A drone motor with up to 25 N of thrust needs a seat that comes off together with it once two nuts below are undone, 300 of them a year. From the motor's axis, with x along the arm: the motor has four M3 holes on the diagonals, on a circle of 16, 19 or 25 mm, and a shaft end up to 8 mm across that sticks out below; two M3 screws with hexagon heads, 5.5 mm across flats and 2 mm high, pass down through this part at (0, ±11) mm, covered by the motor, and must not turn while their nuts are worked. It lies flat on a guard plate 61 mm across, through whose outer window, from 18.5 mm outward, the motor's leads go down. The guard plate is 2 mm thick and cut through along both diagonals, 6.2 mm wide, for the heads of the motor's own screws, which come from below; where the cuts cross, the shaft end passes too. Carbon and glass sheet can't be cut.

Both screw heads have to vanish under the motor and be kept from turning. That sets the thickness: 4 mm of phenolic laminate, with hexagon seats 5.6 mm across flats and 2.8 mm deep. The heads lie 0.8 mm below the motor's face and 1.2 mm of laminate stays under them. Thrust pulls there with only 12.5 N a screw, or 12.5 / (π x 5.5 x 1.2) = 0.6 MPa in shear.

Four diagonal slots, 3.2 mm wide, let the motor's screws sit anywhere from the 16 to the 25 mm circle. A 9.5 mm hole clears the shaft end.

The plate is 44 mm across with eight scallops that reach in to 18.5 mm. The outermost one leaves the guard's window open for the leads; the others save weight. A router cuts it all from one side, with a finer cutter for the seats.

CAD program (CadQuery, mm):

```python
"""Motor plate. A motor is screwed to this plate alone, over the heads of its two pod screws; with two nuts undone they lift off together."""

import math

import cadquery as cq

M3_HOLE = 3.2
CLAMP_PITCH = 22
SHAFT_HOLE_D = 9.5
MOTOR_BOLTS = (16, 25)  # M3 slots for the 16, 19 and 25 mm patterns of outrunner motors
LOBES = 8
STAR_D, STAR_T, STAR_CORNER = 44, 4, 2.5
SCALLOP_D, SCALLOP_AT = 16, 26.5
HEAD_SEAT_AF, HEAD_SEAT_CORNER, HEAD_SEAT_DEPTH = 5.6, 0.5, 2.8  # holds a pod screw's hexagon under the motor


def clamp_holes(radii):
    return [(r, side * CLAMP_PITCH / 2) for r in radii for side in (1, -1)]


def head_seats():
    return (
        cq.Sketch()
        .push(clamp_holes((0,)))
        .regularPolygon(HEAD_SEAT_AF / math.sqrt(3), 6, angle=30)
        .reset()
        .vertices()
        .fillet(HEAD_SEAT_CORNER)
        .reset()
    )


near, far = (d / 2 for d in MOTOR_BOLTS)
star = (
    cq.Sketch()
    .circle(STAR_D / 2)
    .parray(SCALLOP_AT, 0, 360, LOBES)
    .circle(SCALLOP_D / 2, mode="s")
    .reset()
    .vertices()
    .fillet(STAR_CORNER)
    .reset()
)
plate = (
    cq.Workplane("XY")
    .placeSketch(star)
    .extrude(STAR_T)
    .faces(">Z")
    .workplane(origin=(0, 0, 0))
    .hole(SHAFT_HOLE_D)
    .faces(">Z")
    .workplane(origin=(0, 0, 0))
    .polarArray((near + far) / 2, 45, 360, 4)
    .slot2D(far - near + M3_HOLE, M3_HOLE)
    .cutThruAll()
    .faces(">Z")
    .workplane(origin=(0, 0, 0))
    .placeSketch(head_seats())
    .cutBlind(-HEAD_SEAT_DEPTH)
    .faces(">Z")
    .workplane(origin=(0, 0, 0))
    .pushPoints(clamp_holes((0,)))
    .hole(M3_HOLE)
)

result = plate
```
